- Function: the shared inner electrode of a two-layer piezo bender that steers a miniature camera.
- Datum: front of the bender's clamp, at mid-height; x toward the tip.
- Ceramic plates, 0.127 mm thick, are bonded to both faces. They taper from 1.6 mm high at x = 0 to 0.6 mm at x = 9.2. Behind the clamp front they are 1.6 mm high back to x = −0.9, then 0.9 mm high back to x = −1.5.
- Stiff tip layers continue from x = 9.2 to 10.7. They flare from 0.6 to 1.1 mm high within 0.4 mm.
- One wire, 0.08 mm thick, must reach this electrode behind the ceramic. There is free room back to x = −2.5.
- The tip moves 0.2 mm each way, many thousands of times. This layer should add as little bending stiffness as possible.
- Voltage: 0 to 280 V against either outer face.
- 20 needed a year.

Lying in the middle of the bender, this layer does no useful bending work. It has to conduct, bond well and stay thin. Brass C260 foil of 0.025 mm meets that and takes silver epoxy, so one lead feeds both plates.

With 0.2 mm of free tip travel the curvature is about 0.0036 per mm. That strains the foil's surface, 0.0125 mm from the middle, by 0.0045%, and the shrinking of the driven plate adds about 0.035%: together about 43 MPa in brass. Fatigue is no concern.

The outline follows the ceramic and the tip layers exactly. Foil standing proud could bridge to an outer electrode at 280 V. Only the tail differs: it is 0.9 mm high and runs back to x = −1.9, so 0.4 mm lies bare behind the ceramic for the wire.

Laser cutting suits a 12.6 mm outline in foil this thin. The cut edge must be free of burrs, because the plates are pressed on with a 0.005 mm bond line.

The part in build123d (millimetres):

```python
"""Blade core. The middle electrode of both plates, with a bare tail for its lead."""

from build123d import *

FRAME_REAR = -6.4
ROOT_X = -5.4
TAIL_X = -7.3
PZT_L = 9.2
CORE_T = 0.025
ROOT_H = 1.6
WAIST_H = 0.6
TIP_H = 1.1
TIP_L = 1.5
TIP_FLARE = 0.4
TAIL_H = 0.9
ROOT_PLAY = 0.1  # the root floats by this much in its clamp until it is potted


def span(x0, x1, height, y=0, mode=Mode.ADD):
    """A rectangle from x0 to x1, centred on y, in the open sketch."""
    with Locations(((x0 + x1) / 2, y)):
        Rectangle(abs(x1 - x0), height, mode=mode)


def sheet(outline, thickness):
    with BuildPart() as part:
        extrude(outline, amount=thickness, dir=(0, 0, 1))
    return part.part


def taper():
    with BuildSketch() as outline:
        Polygon((0, -ROOT_H / 2), (PZT_L, -WAIST_H / 2), (PZT_L, WAIST_H / 2), (0, ROOT_H / 2), align=None)
    return outline.sketch


def tip():
    with BuildSketch() as outline:
        span(PZT_L + TIP_FLARE, PZT_L + TIP_L, TIP_H)
        Polygon((PZT_L, -WAIST_H / 2), (PZT_L + TIP_FLARE, -TIP_H / 2), (PZT_L + TIP_FLARE, TIP_H / 2), (PZT_L, WAIST_H / 2), align=None)
    return outline.sketch


with BuildSketch() as outline:
    add(taper())
    span(FRAME_REAR + ROOT_PLAY - ROOT_X, 0, ROOT_H)
    span(TAIL_X - ROOT_X, 0, TAIL_H)
    add(tip())

result = sheet(outline.sketch, CORE_T)
```
